A toy quadcopter needs a top cover for its electronics. The same cover carries the craft when it rolls on a cross rod. Datum: centre of the rotor square, heights over the floor, nose toward −y.

- Frame deck: flat at z 32.5, a rounded outline from y −44 to 26.4, 29.4 mm at its widest.
- Frame seats at z 34.2, 5 mm across, at (±7.3, −35.5) and (0, 19). Each has a 1.6 mm hole through a 1 mm web, reached from below only.
- Electronics reach z 41, but only z 38.7 under the toes of the rod fitting, which dip to z 39.7 as they swing. Blades sweep at z 51; stay below 48.
- Two 1.6 mm battery leads leave side by side at (−9.6, 18.6), over a saddle at z 34.0. They must not pull on the board.
- Rod fitting: a 3.8 mm sleeve along x at y −4, z 44.4. Two toes at x ±5.6, 2.8 wide and 4.4 long, enter downward and swing rearward. A tab 1.2 wide and 12.7 long folds forward, with a 0.7 mm side hook.
- Load on the toes: 0.7 N, plus knocks.
- 100,000 a year; it is what a buyer sees first.

The cover is seen first, and it must also be a bracket. ABS moulded in a cavity with a fine spark texture, Ra 3 µm, gives it an even, matt face, and a 1 mm wall keeps it light.

A 4 mm wide groove crosses the back to seat the sleeve with 0.1 mm a side. Two holes, 3 mm wide, pass through the groove's floor. Once turned, the toes lie under its rear wall, so the craft hangs mostly on solid plastic. But the toes bear about 2.5 mm behind the rod's axis, and the weight would swing them out again. The latch, 11.5 mm in front of the axis, prevents it and takes 0.7 x 2.5 / (2.5 + 11.5) = 0.125 N. The tab's slot is 2.4 mm wide: the hook catches under one edge, and the tab has 1.1 mm on the other side to spring free.

Three bosses stand on the frame's seats. Screws of 1.4 x 4 mm come up from below and get 3 mm of thread, so no heads show on top. The 1.1 mm pilots run up to the roof, so the bosses have no solid core. Their walls are still about 1 mm thick, as thick as the roof, where 0.6 mm is the rule: from a polished cavity, sink marks would show in the gloss over all three. Walls of 0.6 mm would leave a boss 2.3 mm across, where a 1.4 mm thread wants 2.8 mm. So the bosses stay, and the cavity's texture hides the shallow marks, at the price of the gloss. It needs about 2° of draft to release cleanly, and the cover's sides lean by 3.7° or more. The walls of the tab's slot and of the toes' holes lean by 0.5° at most, so the steel that forms them stays smooth.

A notch in the rim ends 1.45 mm above the saddle. It squeezes the 1.6 mm leads and takes their pull.

The part in build123d (millimetres):

```python
"""Canopy."""

import functools
import math
from build123d import *

DRAFT = 1  # degrees, on moulded walls
SLOPE = math.tan(math.radians(DRAFT))
WALL = 1
DECK_Z = 32.5
BODY = [(0, -44), (6.5, -42.2), (11.7, -37), (14.3, -29), (14.7, -18), (14.3, -4), (13.6, 8), (11.6, 17), (8.8, 23), (5, 25.8), (0, 26.4)]  # right half of the outline
PILOT_D = 1.1
BOSS_D = 3.2
CANOPY_SCREWS = [(-7.3, -35.5), (7.3, -35.5), (0, 19)]  # driven from below
CANOPY_SEAT_Z = 34.2
POWER_WIRE_D = 1.6
CANOPY_INSET, CANOPY_TOP = 0.7, 46
CANOPY_CROWN = [(0, -27), (1.6, -26.5), (3, -25), (3.8, -22), (4, -16), (4, -9), (3.6, -3), (3, 0), (2.2, 2), (1.2, 3), (0, 3.2)]
SPINE = [(-4, 10.8, 7.9, 45.5), (22.6, 7.4, 5.3, 41.8)]  # y, half width at the foot and at the top, height
GROOVE_Y, GROOVE_Z, GROOVE_W = -4, 44.4, 4  # seat of the rod
CLIP_PLAY, SLOT_SWING = 0.1, 1.1  # of the rod's clip in its holes, and the room of its tab to spring aside
LEAD_EXIT, LEAD_EXIT_ANGLE, LEAD_Z, LEAD_GAP = (-9.6, 18.6), 122, DECK_Z + 2.2, POWER_WIRE_D - 0.15
TOE_X, TOE_W, TOE_L, TOE_T, TOE_SLOPE = 5.6, 2.8, 4.4, 1.7, 1 / 6  # the toes slope as the canopy's back does
TAB_L = 12.7
TAB_W = 1.2
TAB_Z = (-1.5, 1.7)


def flat(points, plane=Plane.XY):
    """A face with straight sides."""
    return plane * Face(Wire.make_polygon([(u, v, 0) for u, v in points]))


def both_sides(half):
    """An outline from its right half."""
    return [*half, *[(-x, y) for x, y in reversed(half) if x]]


def polar(r, degrees):
    return r * math.cos(math.radians(degrees)), r * math.sin(math.radians(degrees))


def inset(half, by):
    """The right half of a smooth outline, drawn in all round."""
    ring, out = both_sides(half), []
    for k, (x, y) in enumerate(half):
        way = ((Vector(ring[k + 1]) - Vector(x, y)).normalized() + (Vector(x, y) - Vector(ring[k - 1])).normalized()).normalized()
        out.append((x - by * way.Y if x else 0, y + by * way.X))
    return out


def plan(half, z, like):
    """A smooth, symmetric outline at the height z; its points are spaced as those of like."""
    ring, model = [Vector(x, y, z) for x, y in both_sides(half)], both_sides(like)
    count = len(ring)
    spans = [math.dist(model[k], model[(k + 1) % count]) for k in range(count)]
    rates = [(ring[(k + 1) % count] - ring[k]) / spans[k] for k in range(count)]
    ways = [(rates[k] * spans[k - 1] + rates[k - 1] * spans[k]) / (spans[k] + spans[k - 1]) for k in range(count)]
    return Face(Wire([Edge.make_bezier(ring[k - 1], ring[k - 1] + ways[k - 1] * spans[k - 1] / 3, ring[k] - ways[k] * spans[k - 1] / 3, ring[k]) for k in range(count)]))


def mound(foot, crown, z0, z1, like, wall=0):
    """A body that leaves its foot with draft and rounds over into a flat crown. With wall: the room inside it."""
    way = math.copysign(1, z1 - z0)
    foot, crown, high = inset(foot, wall), inset(crown, wall / 5), z1 - z0 - way * wall
    levels = []
    for degrees in (-10 if wall else 0, 14, 28, 42, 56, 70, 82):
        rise = math.sin(math.radians(degrees)) / math.sin(math.radians(82))
        t = 0.1 * rise + 0.9 * (1 - math.cos(math.radians(max(degrees, 0)))) / (1 - math.cos(math.radians(82)))
        levels.append(plan([(a + (c - a) * t, b + (d - b) * t) for (a, b), (c, d) in zip(foot, crown)], z0 + high * rise, like))
    with BuildPart() as body:
        loft(levels)
    return body.part


def post(d, root, tip, slope=SLOPE):
    """A drafted boss or core pin, d across at its tip."""
    with BuildPart() as pin:
        revolve(flat([(0, root), (d / 2 + slope * abs(tip - root), root), (d / 2, tip), (0, tip)], Plane.XZ), Axis.Z)
    return pin.part


def block(wide, long, root, tip):
    """A drafted rib or pocket, wide x long at its root."""
    with BuildPart() as rib:
        with BuildSketch(Plane.XY.offset(root)):
            Rectangle(wide, long)
        extrude(amount=tip - root, taper=DRAFT / 2)
    return rib.part


def rod(d, z0, z1):
    return Solid.make_cylinder(d / 2, z1 - z0, Plane.XY.offset(z0))


def spine(wall=0):
    """The raised back of the canopy."""
    sections = []
    for (y, foot, top, high), way in zip(SPINE, (0, -1)):
        half = [(foot - wall, DECK_Z - wall), (foot - wall - 0.7, high - 2.2 - 0.4 * wall), (top - 0.4 * wall, high - wall), (0, high + 0.7 - wall)]
        sections.append(Face(Wire.make_polygon([(x, y + way * (wall + 0.08 * (z - DECK_Z)), z) for x, z in both_sides(half)])))
    with BuildPart() as back:
        loft(sections, ruled=True)
    return back.part


def groove(wall=0):
    with BuildPart() as seat:
        with BuildSketch(Plane.YZ):
            with Locations((GROOVE_Y, GROOVE_Z)):
                r = GROOVE_W / 2 + wall
                Circle(r)
                Polygon(polar(r, -4), (r + 0.45, 4), (-r - 0.45, 4), polar(r, 184), align=None)
        extrude(amount=16, both=True)
    return seat.part


def canopy_body(wall=0):
    with BuildPart() as body:
        add(mound(inset(BODY, CANOPY_INSET), CANOPY_CROWN, DECK_Z, CANOPY_TOP, BODY, wall))
        add(spine(wall))
        add(groove(wall), mode=Mode.SUBTRACT)
    return body.part


def lead_exit():
    with BuildPart() as notch:
        with Locations(Pos(*LEAD_EXIT) * Rot(0, 0, LEAD_EXIT_ANGLE)):
            add(block(11, 3.6, DECK_Z - 1, LEAD_Z + LEAD_GAP / 2))
    return notch.part


def toe_holes():
    """The toes of the rod's clip go down through the groove's floor here, and swing up under its rear wall."""
    front, rear = -TOE_T - CLIP_PLAY, GROOVE_W / 2 + 1.2 * WALL
    with BuildPart() as holes:
        for side in (-1, 1):
            extrude(flat([(y, z + CLIP_PLAY / 2) for y, z in ((front, -TOE_L), (rear, -TOE_L), (rear, -rear * TOE_SLOPE), (0, 0), (front, 0))],
                         Plane.YZ.shift_origin((0, GROOVE_Y, GROOVE_Z)).offset(side * TOE_X)), TOE_W / 2 + CLIP_PLAY, both=True)
    return holes.part


def tab_slot():
    """The clip's tab folds forward into this slot, and hooks under its right edge."""
    with BuildPart() as slot:
        with Locations(((CLIP_PLAY - SLOT_SWING) / 2, GROOVE_Y - TAB_L / 2 - 0.4)):
            add(block(TAB_W + CLIP_PLAY + SLOT_SWING, TAB_L, CANOPY_TOP + 1, GROOVE_Z + TAB_Z[0] - 0.3))
    return slot.part


@functools.cache
def make_canopy():
    with BuildPart() as boss:  # cored to the wall; the cavity's spark texture hides the sink marks that remain
        add(post(BOSS_D - 0.2, CANOPY_TOP, CANOPY_SEAT_Z))
        add(rod(PILOT_D, CANOPY_SEAT_Z, CANOPY_TOP), mode=Mode.SUBTRACT)
    with BuildPart() as room:
        add(canopy_body(WALL))
        with Locations(*CANOPY_SCREWS):
            add(boss.part, mode=Mode.SUBTRACT)
    with BuildPart() as canopy:
        add(canopy_body())
        add(room.part, mode=Mode.SUBTRACT)
        add([toe_holes(), tab_slot(), lead_exit()], mode=Mode.SUBTRACT)
    return canopy.part


result = make_canopy()
```
